A drone of 89 kg lands on two skids bent from 25.4 mm aluminium tube, often on stones or a pickup's bed. Four of these parts take the contact, each standing under about 220 N and several times that in a hard landing.

Each sits on a straight run of tube 64.7 mm long, between bends of 64 mm radius, and anything pushed along the tube has to pass one of those bends to get there. On the finished drone the way from the leg's end is shut: its top sits in a socket of 33 mm under the frame, and a tee of 34 mm, which carries a cross tube, is clamped round the leg. It must keep the tube at least 10 mm off flat ground and stay in place without slipping. Sun, mud and crop chemicals are constant, and worn ones are changed in the yard. Yearly need: 1,600.

A closed sleeve would grip by its own stretch, but it can be worked round the bend only while the skid is still bare, before sockets and tees go on. To change a worn one, the skid would have to come off the drone. The foot is therefore slit through one side along all 60 mm. It opens round the tube where it sits, and three weatherproof cable ties pull it shut and make it grip, with no screw or glue. New drones and spares take the same foot. EPDM stands sun, water and most crop chemicals, so I mould the foot in that over a mandrel, and slit it with a knife afterwards.

The bore is 25.0 mm on a 25.4 mm tube, so the slit gapes by 1.3 mm until the ties are pulled. The sleeve is 60 mm long, which fits the straight run, and about 4 mm thick at its ends, thin enough to be opened by hand.

Four ribs round it reach a diameter of 48 mm and hold the tube 11.3 mm off the ground. They stand about 6 mm proud of the sleeve and taper from 8.4 mm at the root to 6.4 mm at the crown. A stone or a hard landing therefore squashes a rib, which softens the blow to the tube. With fresh ties, the foot can be turned by a quarter either way when its underside is worn.

The ties are 3.6 mm wide and 200 mm long, for a way round of 111 mm. They lie in the gaps between the ribs, which are 4.6 mm wide or more at the root. Their heads are about 6 mm wide, too wide for those gaps, so on the slit's side the ribs are cut down to a flat 1 mm above the sleeve, and the heads lie on that. The flat goes on top, which keeps slit and tie heads off the ground. To take off a worn foot, only its ties are cut.

CAD program (build123d, mm):

```python
"""Foot. A ribbed sleeve, slit to go round the tube. Three cable ties between its ribs hold it shut."""

import math
from build123d import *

LEG_D = 25.4
FOOT_D, FOOT_LENGTH, FOOT_BORE = 48, 60, LEG_D - 0.4
SLIT = 0.5  # a knife's cut, drawn open


def sin(angle):
    return math.sin(math.radians(angle))


def tan(angle):
    return math.tan(math.radians(angle))


def rounded(points, closed=True):
    """Lines through the points, with an arc at each point that has a radius as its third number."""
    spots, corners = [Vector(*p[:2]) for p in points], []
    for k, p in enumerate(points):
        here = spots[k]
        if len(p) < 3:
            corners.append([here])
            continue
        back, on = (spots[k - 1] - here).normalized(), (spots[(k + 1) % len(spots)] - here).normalized()
        half = back.get_angle(on) / 2
        run = p[2] / tan(half)
        corners.append([here + back * run, here + (back + on).normalized() * (p[2] / sin(half) - p[2]), here + on * run])
    edges = []
    for corner, following in zip(corners, corners[1:] + [corners[0] if closed else None]):
        if len(corner) == 3:
            edges.append(Edge.make_three_point_arc(*corner))
        if following and (following[0] - corner[-1]).length > 1e-6:
            edges.append(Edge.make_line(corner[-1], following[0]))
    return Wire(edges)


def outline(points, plane=Plane.XY):
    anticlockwise = sum(a[0] * b[1] - a[1] * b[0] for a, b in zip(points, [*points[1:], points[0]])) > 0
    with BuildSketch(plane) as sketch:
        add(Face(rounded(points if anticlockwise else points[::-1])))
    return sketch.sketch


def turned(profile, at=Plane.XY, mode=Mode.ADD):
    """Revolves (radius, height) points about a plane's normal."""
    return revolve(outline(profile, Plane(at.origin, at.x_dir, -at.y_dir)), Axis(at.origin, at.z_dir), mode=mode)


r, h, root = FOOT_D / 2, FOOT_LENGTH / 2, LEG_D / 2 + 5
ribs = [p for z in (-20, -7, 7, 20) for p in ((root, z - 4.2, 1), (r, z - 3.2, 2), (r, z + 3.2, 2), (root, z + 4.2, 1))]
with BuildPart() as foot:
    turned([(FOOT_BORE / 2, -h), (root - 1, -h, 1), *ribs, (root - 1, h, 1), (FOOT_BORE / 2, h)])
    split(bisect_by=Plane.YZ.offset(root + 1), keep=Keep.BOTTOM)  # a flat for the ties' heads; it goes on top
    Box(FOOT_D, SLIT, 2 * FOOT_LENGTH, align=(Align.MIN, Align.CENTER, Align.CENTER), mode=Mode.SUBTRACT)

result = foot.part
```
